Two of these pull an end housing tight against the body of a linear module, with no screw heads on the outside. Dowels nearby do the locating.

Measured from the joint face:
- Housing side: M6 thread in aluminium, 11.5 deep.
- Body side: plain hole, 8 mm across and 22 deep.
- An M5 set screw with a 90-degree cone point enters the body from the side, square to the hole, its axis 13 from the joint face. Tightening it must draw the housing in.
- Pull on each: up to 800 N, if the motor's 8.8 Nm tips the housing about the lower edge of its joint face, 5.5 below the studs' axes, while the belt is slack.
- It is screwed into the housing first, from the body's side, with a hexagon key.
- Dry indoor use; 1,600 a year.

All but the key socket is round, so the stud is turned from free-cutting steel bar, broached and blackened.

The draw comes from an offset. A groove with 45-degree flanks is centred 12 mm from the joint face, 1 mm short of the set screw. The cone therefore bears on the groove's outer flank and pushes the stud deeper into the body, taking the housing with it.

The shank is 7.8 mm in the 8 mm hole, so the stud only pulls and leaves the locating to the dowels. It is 20 mm long, 2 mm short of the hole's bottom.

A shoulder stops the M6 thread at the joint face. The 4.6 mm relief behind the thread is the weakest section: 800 N / 16.6 mm² = 48 MPa. A 4 mm hexagon socket, 3 mm deep, is in the outer end.

The part in build123d (millimetres):

```python
"""Anchor stud."""

import math
from build123d import *

LEAD_IN = 0.5  # chamfer of the outer end
ANCHOR_D = 8
ANCHOR_L = 20
ANCHOR_PLAY = 0.2
ANCHOR_THREAD, ANCHOR_THREAD_L, ANCHOR_NECK_D, ANCHOR_NECK_W, ANCHOR_KEY = 6, 10, 5, 2, 4
RELIEF_D, RELIEF_W, THREAD_LEAD = 4.6, 2, 0.8  # at the two ends of the stud's thread
LOCK_X = 13
LOCK_DRAW = 1  # the stud's groove lies this far short of the set screw, so that the cone draws the housing in
SIDES = (-1, 1)
BASE = (Align.CENTER, Align.CENTER, Align.MIN)


def bore(at, along, d, depth, mouth=0.0, point=0):
    """Cuts a hole into the part being built: mouth is its lead-in, point the drill's angle if it ends in a cone."""
    with Locations(Plane(at, z_dir=along)):
        Cylinder(d / 2, depth, align=BASE, mode=Mode.SUBTRACT)
        if mouth:
            Cone(d / 2 + mouth, d / 2, mouth, align=BASE, mode=Mode.SUBTRACT)
        if point:
            with Locations((0, 0, depth)):
                Cone(d / 2, 0, d / 2 / math.tan(math.radians(point / 2)), align=BASE, mode=Mode.SUBTRACT)


def socket_depth(key):
    return 0.75 * key


def hex_socket(at, along, key):
    """Cuts a broached socket, with its pilot hole and chip room."""
    bore(at, along, key, socket_depth(key) + 1, point=118)
    with BuildSketch(Plane(at, x_dir=(1, 0, 0), z_dir=along)) as hexagon:
        RegularPolygon(key / 2, 6, major_radius=False)
    extrude(hexagon.sketch, amount=socket_depth(key), mode=Mode.SUBTRACT)


def turned(outline):
    """Half section (radius, z) of a round piece, to be revolved about Z."""
    with BuildSketch(Plane.XZ) as half:
        Polygon(*outline, align=None)
    return half.sketch


def anchor_outline():
    """From the thread's tip to the outer end; the shoulder lies on z = 0."""
    r, t, neck = (ANCHOR_D - ANCHOR_PLAY) / 2, ANCHOR_THREAD / 2, ANCHOR_NECK_D / 2
    near, far = (LOCK_X - LOCK_DRAW + side * ANCHOR_NECK_W / 2 for side in SIDES)
    rise = r - neck
    return [(t - THREAD_LEAD, -ANCHOR_THREAD_L), (t, THREAD_LEAD - ANCHOR_THREAD_L), (t, -RELIEF_W), (RELIEF_D / 2, -RELIEF_W), (RELIEF_D / 2, 0), (r, 0),
            (r, near - rise), (neck, near), (neck, far), (r, far + rise), (r, ANCHOR_L - LEAD_IN), (r - LEAD_IN, ANCHOR_L)]


with BuildPart() as part:
    revolve(turned([(0, -ANCHOR_THREAD_L), *anchor_outline(), (0, ANCHOR_L)]), Axis.Z)
    hex_socket((0, 0, ANCHOR_L), (0, 0, -1), ANCHOR_KEY)

result = part.part
```
